- Fixed pin on which the door of a delivery robot turns. It also props the plate under the goods compartment.
- Datum: top face of the shelf it stands on, z up.
- Shelf: 3 mm aluminium with a 10.3 mm hole, reached from below.
- Bearing: 10 x 26 x 8 mm, lower face at z = 8. It comes on from above with the door's carrier and must come off again.
- Compartment plate: underside at z = 40, with a 5.5 mm hole on the axis.
- Loads: 100 N of goods plus 150 N from a guest leaning on the sill, at worst all on this pin; 22 N sideways from the door's drive.
- Spilt drinks are possible. 3,000 a year.

Everything here is round and on one axis, so it is turned from bar. Stainless 303 cuts freely and doesn't rust under a spilt drink.

From below: a 10 mm spigot, 2.5 mm long, centres the pin in the shelf. It is shorter than the shelf is thick, so a screw and washer pull the collar down tight. The 14 mm collar is 8 mm high and carries the bearing's inner ring at its height.

The seat is 9.98 mm and ends 1 mm above the bearing. Beyond it the pin drops to 9.5 mm, so the bearing passes freely and only meets its fit at the end.

The top face at 40 mm props the compartment plate. M5 threads, 14 mm deep, serve both ends. Inside its broken edge and round the plate's hole, that face has 33 mm², so 250 N press it with 8 MPa.

The part in CadQuery (millimetres):

```python
"""Lower pivot."""

import cadquery as cq

PLATE_T = 3
SHELF_Z = 569
SHELF_TOP = SHELF_Z + PLATE_T
BIN_PLATE_Z = 612
TOOTH_Z = 580
TOOTH_H = 8
WEB_Z = TOOTH_Z + TOOTH_H
PIVOT_D = 10
BEARING_W = 8
PIVOT_COLLAR = 14
PIVOT_FIT = PIVOT_D - 0.02
THREAD_DEPTH = 14
BREAK = 0.5


def tapped_ends(thread, core, z0, z1, depth=THREAD_DEPTH):
    return [(thread, z0, z0 + depth), (core, z0, z0 + depth + 3), (thread, z1 - depth, z1), (core, z1 - depth - 3, z1)]


PIVOT_SEAT, PIVOT_H = WEB_Z - BEARING_W - SHELF_TOP, BIN_PLATE_Z - SHELF_TOP
LOWER_PIVOT = [(PIVOT_D, -2.5, 0), (PIVOT_COLLAR, 0, PIVOT_SEAT), (PIVOT_FIT, PIVOT_SEAT, PIVOT_SEAT + BEARING_W + 1), (PIVOT_D - 0.5, PIVOT_SEAT + BEARING_W + 1, PIVOT_H)]
steps = LOWER_PIVOT
holes = tapped_ends(5, 4.2, LOWER_PIVOT[0][1], PIVOT_H)

part = cq.Workplane("XY")
for d, z0, z1 in steps:
    part = part.union(cq.Workplane("XY", origin=(0, 0, z0)).circle(d / 2).extrude(z1 - z0))
part = part.faces("<Z or >Z").edges().chamfer(BREAK)
for d, z0, z1 in holes:
    part = part.cut(cq.Workplane("XY", origin=(0, 0, z0)).circle(d / 2).extrude(z1 - z0))

result = part
```
